A small stopper is needed to keep the tail wheel on its axle, on a model plane of 90 g. It goes on by hand and should come off again when a wheel is changed.

The axle is plain 1 mm steel wire with a cut end, with no groove or thread. Taking the hub's outer face as datum, the wire sticks out 5.2 mm. The first 0.2 mm has to stay free so that the wheel turns. The hub's boss is 3.9 mm across, with a 1.2 mm bore.

The wheel pushes sideways against the stopper when the plane swings round on grass, lightly, with about 0.1 N resting on the wheel. It will get wet and muddy. The wire's end must not be left bare, since children will handle the plane. We need 30,000 a year.

With no groove to lock into, the stopper has to hold by squeezing the wire. A soft moulded rubber, TPE, does that and shrugs off a cut end that would crack a hard cap.

The hole is 0.8 mm across for 1 mm wire, so the rubber stretches by a quarter and grips along nearly the full 5 mm. A countersink, 1.4 mm wide at the mouth, finds the wire and lets it start without tearing the edge. The hole is blind: 1 mm of rubber covers the wire's end, and bottoming there leaves the 0.2 mm of play at the hub without a gauge.

Outside it is 3.8 mm across, a little less than the hub's boss, so it bears fully on the boss and can't slip into the bore. It is 6 mm long, enough for finger and thumb, with 1° of taper for the mould and a rounded end.

CAD program (CadQuery, mm):

```python
"""Tail cap. Its mouth is z = 0, 0.2 mm out from the hub's outer face; z points outward along the wire."""

import math
import cadquery as cq

DRAFT = 1
CAP_D, CAP_L, CAP_DEEP, CAP_GRIP = 3.8, 6, 5, 0.2  # rubber caps stretched on the axles
TAIL_GEAR_D = 1


def tan(angle):
    return math.tan(math.radians(angle))


wire = TAIL_GEAR_D

cap = (
    cq.Workplane("XZ")
    .polyline([(0, 0), (CAP_D / 2, 0), (CAP_D / 2 - CAP_L * tan(DRAFT), CAP_L), (0, CAP_L)])
    .close()
    .revolve(360, (0, 0), (0, 1))
    .faces(">Z")
    .edges()
    .fillet(0.8)
    .faces("<Z")
    .workplane(origin=(0, 0, 0))
    .cskHole(wire - CAP_GRIP, wire + 0.4, 90, depth=CAP_DEEP)
)

result = cap
```
